Two of these carry the whole gripping force of a pneumatic gripper, each between a crosshead and the forked lever of one jaw.
- It turns on a hardened 5 mm dowel pin, between cheeks 15.4 mm apart.
- It runs in a ground slot 8.05 mm wide, in a lever 14.9 mm thick and hardened to 52 HRC.
- It travels about 3 mm along the slot and back, up to three times a second.
- Load: 630 N in normal use at 8 bar, or 1,270 N if one jaw bears alone.
- Grease is put in at assembly and never renewed. The air around it is damp at times, and some dust gets in.
- 3,000 a year.

At 1,270 N, the 14.4 mm of line contact between an 8 mm roller and a flat slot sees about 900 MPa. That asks for bearing steel, so I turn it from 100Cr6, harden it right through and grind it inside and outside.

The slot sets the diameter at 8 mm. The 0.05 mm left over lets it roll on one flank without rubbing the other. The cheeks allow a length of 15 mm, which covers the lever's full thickness and leaves 0.4 mm of end play.

The bore has 0.04 mm of play on the pin. It only rocks to and fro, so grease isn't carried round, and a groove 5.6 mm across and 3 wide in the middle keeps a store of it. The bore that remains still loads the pin with only about 22 MPa, and the wall at the groove is 1.2 mm. Blackening helps against rust.

The model, in build123d:

```python
"""Roller."""

from build123d import *

LEAD = 0.3  # chamfer at both ends, outside and in the bore
ROLLER_D, ROLLER_L, GREASE_D, GREASE_W = 8, 15, 5.6, 3  # a groove in the roller's bore holds its grease
DRIVE_PIN_D = 5
PIN_PLAY = 0.04


def tube(outer, inner, length, edge=0):
    with BuildPart() as part:
        with BuildSketch():
            Circle(outer / 2)
            Circle(inner / 2, mode=Mode.SUBTRACT)
        extrude(amount=length)
        if edge:
            chamfer(part.edges().filter_by(GeomType.CIRCLE), edge)
    return part.part


with BuildPart() as roller:
    add(tube(ROLLER_D, DRIVE_PIN_D + PIN_PLAY, ROLLER_L, LEAD))
    with Locations((0, 0, ROLLER_L / 2)):
        Cylinder(GREASE_D / 2, GREASE_W, mode=Mode.SUBTRACT)

result = roller.part
```
